The lift of a robot arm runs on a vertical rail. This part is the upright that carries the rail.

Datum: top of the column's foot, z 0; x 0 at the part's middle, positive to the rear.
- Foot: M6 screws from below at x 0 and ±27, two 6 mm dowels at x ±13.5, all in one line.
- Rail: size 15, 15 mm wide, 530 mm long, upright at x −12, from z 3 to 533. It has nine M4 screws 60 mm apart and needs a straight edge to lie against.
- Bridge: a plate that rests at z 509, from x 10.5 rearward, held by M6 screws from above at x 16.5 and 28.5. The rail must run on past it.
- The tower's roof is at z 535.
- Load: the lift's peak force puts 180 N m on the rail, in the plane of x and z.
- 400 a year.

The 180 N m bends the upright fore and aft, so I stand a flat bar with its width that way: 69.85 × 15.875 mm of 6061, a stock size that needs no milling to width or thickness. Less the holes at the foot its section modulus is about 11,300 mm³, so the stress is 16 MPa.

It is sawn, then milled in one set-up to 533 mm, with the rail's seat and the bridge's step. The seat is a groove 1.5 mm deep and 16 mm wide. Its front wall is the straight edge for the rail, and 1 mm stays free behind. The M4 threads are 10.5 mm deep.

At the top, the rear half is cut down to z 509 for the bridge, while the front half carries the rail on to its end. The step's inner corner has a 10 mm radius, which ends 0.5 mm before the bridge's edge.

The end threads are M6, 15 mm deep. Two reamed holes hold the dowels tight, so bar and foot always go back to the same place.

The part in CadQuery (millimetres):

```python
"""Column bar. It stands on z = 0, the top of the foot, but x and y are measured from the arm's elbow axis: the brief's x 0 is x = -387 here.
CARRIAGE_Z, COLUMN_Z, COLUMN_TOP and BAR_TOP are heights above the robot's mounting face."""

import math
import cadquery as cq

STROKE = 400
HEADROOM = 4
OVERRUN = 1.5  # from each end of the stroke to its buffer
TRAVEL = STROKE + 2 * OVERRUN
DOWEL_D, DOWEL_L, DOWEL_FIT = 6, 12, 0.02  # a dowel is that much tight in one piece and free in the other
CARRIAGE_Z = 946
HORN_UNDER = 17
BUMPER_H = 25
COLUMN_Z = CARRIAGE_Z - HORN_UNDER + HEADROOM - TRAVEL - BUMPER_H
COLUMN_TOP = 1014
COLUMN_L = COLUMN_TOP - COLUMN_Z
BAR_W, BAR_T, BAR_X, BAR_Y, BAR_PITCH = 69.85, 15.875, -387, 28, 27  # BAR_Y is the inner face
BAR_TOP, BAR_CORNER, BRIDGE_FRONT, BRIDGE_PITCH = 1038, 10, -376.5, 12  # the bar's front half carries the rail on past the bridge
RAIL_X = -399
RAIL_SEAT = 1.5
RAIL_W = 15
RAIL_L = 530
RAIL_PITCH = 60
RAIL_Y = BAR_Y + RAIL_SEAT
UP, DOWN = (0, 0, 1), (0, 0, -1)
PITCH = {4: 0.7, 6: 1}


def level(points, z):
    return [(x, y, z) for x, y in points]


def tap_section(d, depth):
    r, small, deep = d / 2, round(d - PITCH[d] + 0.01, 1) / 2, depth + 2 * PITCH[d]
    tip = deep + small * math.tan(math.radians(20))
    return [(0, -0.01), (r, -0.01), (r, depth), (small, depth), (small, deep), (0, tip)]


def ream_section(d, depth):
    """Reamed right down to the drill's cone."""
    r, small = d / 2, round(d - 0.2, 1) / 2
    return [(0, -0.01), (r, -0.01), (r, depth), (0, depth + small * math.tan(math.radians(20)))]


def drill(part, section, points, way):
    """Takes equal holes out of the part; the section's corners are (radius, depth)."""
    cutter = cq.Workplane("XZ").polyline(section).close().revolve(360, (0, 0), (0, 1)).val()
    for point in points:
        part = part.cut(cutter.moved(cq.Location(cq.Plane(origin=point, normal=way))))
    return part


BAR_MIDDLE = BAR_Y + BAR_T / 2
BAR_DOWELS = [(BAR_X + k * BAR_PITCH / 2, BAR_MIDDLE) for k in (-1, 1)]
BAR_SCREWS = [(BAR_X + k * BAR_PITCH, BAR_MIDDLE) for k in (-1, 0, 1)]
BAR_TOP_SCREWS = [(BRIDGE_FRONT + k * BRIDGE_PITCH, BAR_MIDDLE) for k in (0.5, 1.5)]
BAR_L = BAR_TOP - COLUMN_Z
RAIL_MIDDLE = BAR_L - RAIL_L / 2
RAIL_SCREWS = [(RAIL_X, RAIL_Y, RAIL_MIDDLE + k * RAIL_PITCH) for k in range(-4, 5)]
RAIL_GROOVE = (RAIL_X - RAIL_W / 2, RAIL_X + RAIL_W / 2 + 1)  # its front wall locates the rail

groove = (
    cq.Workplane("XY", origin=(sum(RAIL_GROOVE) / 2, BAR_Y, 0))
    .rect(RAIL_GROOVE[1] - RAIL_GROOVE[0], 2 * RAIL_SEAT)
    .extrude(BAR_L)
)

# What is cut from the bar's upper end for the bridge.
bar_step = (
    cq.Workplane("XY", origin=(BAR_X, BAR_Y, COLUMN_L))
    .box(BAR_W / 2 + 1, BAR_T, BAR_L - COLUMN_L + 1, centered=False)
    .edges("|Y")
    .edges("<X and <Z")
    .fillet(BAR_CORNER)
)

bar = (
    cq.Workplane("XY", origin=(BAR_X, BAR_MIDDLE, 0))
    .rect(BAR_W, BAR_T)
    .extrude(BAR_L)
    .cut(groove)
    .cut(bar_step)
)
bar = drill(bar, tap_section(4, 10.5), RAIL_SCREWS, (0, 1, 0))
bar = drill(bar, tap_section(6, 15), level(BAR_SCREWS, 0), UP)
bar = drill(bar, ream_section(DOWEL_D - DOWEL_FIT, DOWEL_L / 2), level(BAR_DOWELS, 0), UP)  # tight, for half of each dowel
bar = drill(bar, tap_section(6, 15), level(BAR_TOP_SCREWS, COLUMN_L), DOWN)

result = bar
```
